This cover forms the sensor tower at the front of a cleaning drone and keeps rain and spray off the electronics below. Positions are from the laser scanner's axis, at its level seat.

- Scanner: 52 mm across, 70 g, three M3 threads on a 36 mm circle, with a lead through the middle.
- Front cameras with 10 mm snouts: two 16 mm down and 32 mm to each side, one 37 mm down in the middle. A radar with a 29.6 x 37.6 mm face looks out 75 mm down.
- On each flank, one camera 52 mm aft and 15 mm down, and one 27 mm forward and 21 mm down, with 10 mm snouts and 14 mm bodies.
- Inside each flank, a flat radar of 40 x 34 mm, its middle 58 mm down, which looks out through the wall.
- The fuselage sides are 131 mm apart inside, and 126.4 mm at the rim of the opening that the cover enters. On each side, screws pass 2 mm forward and 123 mm down, and 30 mm aft and 117 mm down, between bosses whose ends leave a 2 mm gap, 122 to 126 mm across.
- A battery 112 mm wide lifts out just behind, leaning 15 degrees.
- 8,000 a year.

The cover carries little load but has openings on four faces, so I mould it in PC-ABS, which is tough, takes paint and lets the side radars see through it. The paint must hold no metal flakes, which would blind them. The wall is 2 mm, which also fills the gap between the fixing bosses, so the side tabs need no local step. Inside, the flanks lean half a degree for the core, and so thicken to about 3 mm at the top.

The body is 126 mm wide and fits between the fuselage sides with 2.5 mm on each side for a foam seal, and passes their rim with 0.2 mm on each side. At the rear it splits into two wings, 113.6 mm apart, and the battery passes between them with 0.8 mm on each side.

The top slopes, so a round boss, 55.4 mm across its top, gives the scanner a level seat. Three 3.4 mm holes take its screws and a 16 mm hole its lead. That large hole is where the mould is fed; the sprue is drilled out with it.

Camera and radar openings run level through the leaning front face, so one slide forms them all. The flanks have no draft outside, so another slide forms each whole flank, with its camera openings and screw holes. The front corners are bevelled, and the outer edges rounded to 5 mm.

CAD program (CadQuery, mm):

```python
"""Hood. x runs aft and z up; the scanner's axis meets its seat at (-120, 0, 433). Points u, w lie in the fuselage's frame (BODY), which slopes by 15 degrees."""

import math
import cadquery as cq

SLOPE, BELLY_Z = 15, 222
HULL_HALF = 68
DRAFT = 1
BLEND = 1
RIM = [(26, 146), (-34, 114), (-208, 52)]
HULL_FORE = [(-198, 0), (-34, 0), RIM[1], RIM[2]]
HULL_AFT = [(-94, 0), (143, 0), (151, RIM[0][1]), RIM[0], (-94, 82)]  # runs on into the fore part along the rim's slope
HOOD_SCREWS = [(-141, 53), (-111, 68)]
BAY_U = (-78, 118)
BAY_HALF = 56
COVER_WALL = 2
HOOD_HALF, HOOD_BEVEL, HOOD_EDGE = 63, 15, 5
HOOD_OUTLINE = [(-197, 280), (35, 280), (-43, 414), (-87, 423), (-177, 433)]
EYE, SIDE_EYE = (-68, 418), (-147, 412)
SCANNER_X, SCANNER_Z, SCANNER_CIRCLE, SCANNER_WAY = -120, 433, 36, 16
FACE_CAMERAS, FACE_RADAR = [(46, -32), (46, 32), (24, 0)], -14  # up and across the front face
BODY = cq.Location((0, 0, BELLY_Z), (0, 1, 0), SLOPE)
UP = (0, 0, 1)
LEFT = (0, -1, 0)


def face_between(a, b, part):
    """The plane across the aircraft through two points of a side outline; x runs from a to b, z points to its left. Its origin lies at the given part of the way."""
    a, b = cq.Vector(a[0], 0, a[1]), cq.Vector(b[0], 0, b[1])
    return cq.Plane(a + (b - a) * part, b - a, (b - a).cross(cq.Vector(0, 1, 0)))


HOOD_FACE = face_between(HOOD_OUTLINE[0], HOOD_OUTLINE[-1], 3 / 5)


def lean(length, angle):
    return length * math.tan(math.radians(angle))


def peg(foot, way, d, length, draft=0.0):
    """A boss or core pin, d across at its foot, which narrows by the draft."""
    foot, way = cq.Vector(foot), cq.Vector(way)
    if draft:
        return cq.Solid.makeCone(d / 2, d / 2 - lean(length, draft), length, foot, way)
    return cq.Solid.makeCylinder(d / 2, length, foot, way)


def inside_corners(part):
    """The edges where two faces meet in a sharp hollow."""
    solid = part.val()

    def hollow(edge):
        faces = edge.ancestors(solid, "Face").Faces()
        if len(faces) != 2:
            return False
        point = edge.positionAt(0.5)
        turn = faces[0].normalAt(point) - faces[1].normalAt(point)
        return turn.Length > 0.3 and solid.isInside(point + turn.normalized() * 0.05)

    return part.edges().filter(hollow)


def radar_window():
    points = [(-14, -19), (14, -19), (15, 0), (14, 19), (-14, 19), (-15, 0)]
    return cq.Sketch().polygon([*points, points[0]]).vertices(">Y or <Y").fillet(7).reset()


def hull_prism():
    """The fuselage's drafted top and belly without their rounds: covers end on it."""
    fore = cq.Workplane("XZ").polyline(HULL_FORE).close().extrude(HULL_HALF, taper=DRAFT)
    aft = cq.Workplane("XZ").polyline(HULL_AFT).close().extrude(HULL_HALF, taper=DRAFT)
    half = fore.union(aft)
    return half.union(half.mirror("XZ"))


def hood_body(inset=0.0):
    tilt = math.radians(0.25 * inset)
    flank = cq.Plane((0, -HOOD_HALF, 315), normal=(0, -math.cos(tilt), math.sin(tilt)))
    bevel = cq.Plane(HOOD_FACE.origin + cq.Vector(0, HOOD_BEVEL - HOOD_HALF, 0), normal=HOOD_FACE.zDir + cq.Vector(LEFT))
    side = cq.Workplane("XZ", origin=(0, HOOD_HALF + 5, 0)).polyline(HOOD_OUTLINE).close()
    if inset:
        side = side.offset2D(-inset, "intersection")
    hood = side.extrude(2 * (HOOD_HALF + 5))
    for plane in (flank, bevel):
        waste = cq.Workplane(plane).workplane(offset=-inset).rect(900, 900).extrude(200)
        hood = hood.cut(waste).cut(waste.mirror("XZ"))
    hood = hood.edges().filter(lambda e: e.Center().z > 300).fillet(HOOD_EDGE - inset)
    hood = hood.union(peg((SCANNER_X, 0, SCANNER_Z - 15), UP, 58 - 2 * inset, 15 - inset, 5))
    return (hood.faces(">Z").edges() if inset else inside_corners(hood)).fillet(BLEND)


def hood_side_holes(side):
    """A pocket for the rear side camera, its cable way, a hole for the front one's snout, and the screw holes in the tab."""
    way = (0, side, 0)
    return [peg((EYE[0], side * (HOOD_HALF - 4), EYE[1]), way, 14.2, 12, -0.5), peg((EYE[0], side * (HOOD_HALF - 8), EYE[1] - 4.8), way, 3, 6),
            peg((SIDE_EYE[0], side * (HOOD_HALF - 4), SIDE_EYE[1]), way, 10.4, 8), *(peg((u, side * (HOOD_HALF - 4), w), way, 3.4, 8).moved(BODY) for u, w in HOOD_SCREWS)]


def hood_face_holes(length=6):
    """Windows for the front cameras and radar, level through the leaning face."""
    level = lambda x, y: HOOD_FACE.toWorldCoords((x, y, -COVER_WALL / 2)) + cq.Vector(4, 0, 0)
    window = cq.Workplane(cq.Plane(level(FACE_RADAR, 0), UP, (-1, 0, 0))).placeSketch(radar_window()).extrude(length + 2)
    return [peg(level(*p), (-1, 0, 0), 10.6, length + 2) for p in FACE_CAMERAS] + [window]


def hood_mouth():
    """The gap between the tower's wings, which the battery passes."""
    start, end = BAY_U[0] - 0.7, 40
    mouth = (
        cq.Workplane("XY", origin=((start + end) / 2, 0, 0))
        .rect(end - start, 2 * (BAY_HALF + 0.8))
        .extrude(200)
        .edges("|Z")
        .fillet(7)
    )
    return mouth.val().moved(BODY)


def hood_foot():
    """All that lies under the hull's rim, but for the tower's two tabs."""
    tabs = (
        cq.Workplane("XZ", origin=(0, HULL_HALF, 0))
        .polyline([(-150, 46), (-135, 46), (-100, 64), (-33.5, 103), (-33.5, 150), (-180, 150)])
        .close()
        .extrude(2 * HULL_HALF)
    )
    below = hull_prism().union(cq.Workplane("XY", origin=(-209, 0, 20)).box(30, 2 * HULL_HALF, 46)).cut(tabs)
    return below.rotate((0, 0, 0), (0, 1, 0), SLOPE).translate((0, 0, BELLY_Z))


hood = hood_body().cut(hood_body(COVER_WALL)).cut(hood_foot()).cut(hood_mouth())

for side in (-1, 1):
    hood = hood.union(peg((EYE[0], side * (HOOD_HALF - 6), EYE[1]), (0, side, 0), 21, 9, 3))
    eye = cq.Vector(EYE[0], side * HOOD_HALF, EYE[1])
    hood = inside_corners(hood).filter(lambda e: (e.positionAt(0.5) - eye).Length < 15).fillet(BLEND)
    for hole in hood_side_holes(side):
        hood = hood.cut(hole)

for hole in hood_face_holes():
    hood = hood.cut(hole)

scanner_holes = (
    cq.Workplane("XY", origin=(SCANNER_X, 0, SCANNER_Z))
    .circle(SCANNER_WAY / 2)
    .polarArray(SCANNER_CIRCLE / 2, 0, 360, 3)
    .circle(1.7)
    .extrude(-4)
)
hood = hood.cut(scanner_holes)

result = hood
```
